The hub of a six-rotor crop sprayer needs a cover over its electronics. Datum: the point where the six arm axes cross, z up, rear toward +y.

- Lower half of the hub: meets the cover at z = 0. Its rim is 414 mm across, with six stubs 63.5 mm wide at 60° spacing, the first toward +x, blended by 120 mm radii in plan.
- Arm tubes: 63.5 mm outside, starting 335 mm from the centre. Joint sleeves of 59.2 mm reach 60 mm inward from there.
- Electronics deck: 3 mm thick, underside at z = 54.5, about 350 mm across its top edge, bonded inside.
- Satellite receiver: 46 mm across, centred, top at z = 97; it must see the sky by radio.
- Battery doorway: 164 mm wide at the rear, clear beyond a radius of 180 mm.
- Glue lines are 0.15 mm.
- Upright ribs of 2.28 mm sheet inside carry the arms' lift. They are limp sideways, where each rotor's torque bends its arm with up to 3.6 N·m.
- Sun, rain and spray mist; 80 a year.

The ribs take the lift, so this is mainly a weather skin. Sideways, the two glued halves hold the arms: 3.6 N·m on a stub with a 59.5 mm bore and a wall of 1.7 mm, section modulus 4870 mm³, gives 0.7 MPa, and ASA yields near 40 MPa. So a thin plastic dome will do, and plastic lets the satellite signal through. ASA stands up to sun. At 80 a year I vacuum-form it from 3 mm sheet over a one-sided mould, which leaves a mean wall of 2 mm.

The dome rises to 102 mm, so its inside clears the receiver by over 2 mm. It falls in one smooth curve to the 207 mm radius of the rim. Each half-round arm root flows into it through a 120 mm blend, which matches the lower half and gives the sheet no sharp corner to thin at.

The mould shapes the inside, so the stubs keep a 59.5 mm bore even where the sheet draws to 1.7 mm, and the 59.2 mm sleeves fit with their glue. Filler brings the outside up to the tubes' 63.5 mm. The router trims the rim and the stub ends 0.075 mm short, half a glue line each. It also cuts the doorway 164 mm wide, with 8 mm corners.

CAD program (CadQuery, mm):

```python
"""Upper shell."""

import math
import cadquery as cq

ROTOR_ANGLES = (240, 180, 120, 60, 0, 300)  # rotors 1 to 6; the odd ones turn anticlockwise
ARMS = len(ROTOR_ANGLES)
BOND = 0.15  # glue line
HUB = [(0, 102, 0), (70, 97, -8), (135, 82, -21), (184, 52, -45), (207, 0, -90), (195, -40, -122), (163, -76, -139), (90, -114, -163), (0, -126, -180)]  # radius, height, heading
HUB_R = max(row[0] for row in HUB)
WALL = 2  # the mean, from 3 mm sheet; the arm roots draw to 1.7 and are faired with filler
ROOT_BLEND = 120
STUB_START, STUB_END = 100, 335
SEAM = BOND / 2  # each trimmed rim stands back for the glue
FRAME_R = 240
ARM_D = 63.5
PORTAL_R = 180
PORTAL_CUT_R = 8
RECESS = (164, 106)


def meridian(rows, wall=0):
    """A smooth line through rows of radius, height and heading, lying wall inside them."""
    ways = [(math.cos(math.radians(heading)), math.sin(math.radians(heading))) for _, _, heading in rows]
    points = [(r + wall * dy, z - wall * dx) for (r, z, _), (dx, dy) in zip(rows, ways)]
    return cq.Workplane("XZ").transformed(rotate=(0, 180 / ARMS, 0)).spline(points, tangents=ways)


def hub_skin(wall, end=STUB_END):
    """The dome with its six blended arm roots, as a solid."""
    arm = (
        cq.Workplane("XY")
        .cylinder(end - STUB_START, ARM_D / 2 - wall)
        .rotate((0, 0, 0), (0, 1, 0), 90)
        .val()
    )
    arms = (
        cq.Workplane("XY")
        .polarArray((STUB_START + end) / 2, 0, 360, ARMS)
        .eachpoint(lambda loc: arm.moved(loc))
    )
    return (
        meridian(HUB, wall)
        .close()
        .revolve(360, (0, 0), (0, 1))
        .union(arms)
        # the arm roots, where the arms meet the dome near its widest
        .edges()
        .filter(lambda e: abs(e.Center().Length - HUB_R) < ARM_D / 2)
        .fillet(ROOT_BLEND + wall)
    )


def portal_cut():
    """What is trimmed off both shells for the battery's door, in plan."""
    return (
        cq.Sketch()
        .push([(0, FRAME_R / 2)])
        .rect(RECESS[0], FRAME_R)
        .reset()
        .circle(PORTAL_R, mode="s")
        .reset()
        .vertices("<Y")
        .fillet(PORTAL_CUT_R)
        .reset()
    )


above_seam = (
    cq.Workplane("XY", origin=(0, 0, SEAM))
    .rect(3 * STUB_END, 3 * STUB_END)
    .extrude(HUB_R)
)
cut = cq.Workplane("XY").placeSketch(portal_cut()).extrude(HUB_R, both=True)

result = (
    hub_skin(0, STUB_END - SEAM)
    .intersect(above_seam)
    .cut(hub_skin(WALL, STUB_END + WALL))
    .cut(cut)
)
```
